- Pin for a flat folding-tool handle; two serve as pivots and one holds a spring.
- Measured from the handle's mating face: a 0.8 mm plate, a 2.8 mm channel, then another 0.8 mm plate.
- Both plates have 2.6 mm holes. The first is countersunk at 90 degrees on the mating face, 3.5 mm across and 0.45 mm deep. Another handle slides over this face, so nothing may stand out.
- Tools in the channel have 2.7 mm holes. They must turn freely but without side play, though sheet thicknesses vary.
- At the far end a soft pad covers the pin; up to 1 mm may stand out, within 5 mm diameter.
- Side load: 610 N from a 1.6 mm thick tool that lies against the first plate.
- The joint is never undone, and is washed often.
- 600,000 a year.

As the joint is never undone, a rivet is cheaper than any screw. It is cold-headed from soft 304 stainless wire, so it resists washing and its tail can be formed without cracking.

The shank is a plain 2.6 mm with no shoulder. A shoulder would fix the channel's width and leave the tools loose or tight as the sheets vary. Without one, the tail is worked down until the side play is just gone.

The head fills the countersink, 3.5 mm across and 0.45 mm deep, and ends flush with the mating face. The set tail is 4 mm across and 0.6 mm high with a 0.4 mm rounded edge, so it will not cut the pad. The whole stack is 4.4 mm thick.

The tool's middle is 0.8 mm from the first plate, which therefore takes 610 x 2 / 2.8 = 440 N. In shear that is 440 / 5.3 = 83 MPa, within what soft stainless bears; the shank's bending is still to be tested.

The model, in OpenSCAD:

```openscad
// Long rivet.

$fn = 96;

LINER_T = 0.8;
RIVET_D = 2.6;
RIVET_HEAD_D = 4;
RIVET_HEAD_H = 0.6;
SINK = 0.45;
BLADE_T = 1.6;
UTENSIL_T = 1.2;
UPPER_T = BLADE_T + UTENSIL_T;
CORNER_R = 0.4;
sunk_d = RIVET_D;
shank = UPPER_T + LINER_T;
head_d = RIVET_HEAD_D;
head_h = RIVET_HEAD_H;

top = LINER_T + shank;

rotate_extrude()
    polygon(concat(
        [
            [0, 0],
            [sunk_d / 2 + SINK, 0],
            [sunk_d / 2, SINK],
            [sunk_d / 2, top],
            [head_d / 2, top]
        ],
        // rounded rim of the head
        [for (a = [0 : 360 / $fn : 90])
            [head_d / 2 - CORNER_R + CORNER_R * cos(a),
             top + head_h - CORNER_R + CORNER_R * sin(a)]],
        [[0, top + head_h]]
    ));
```
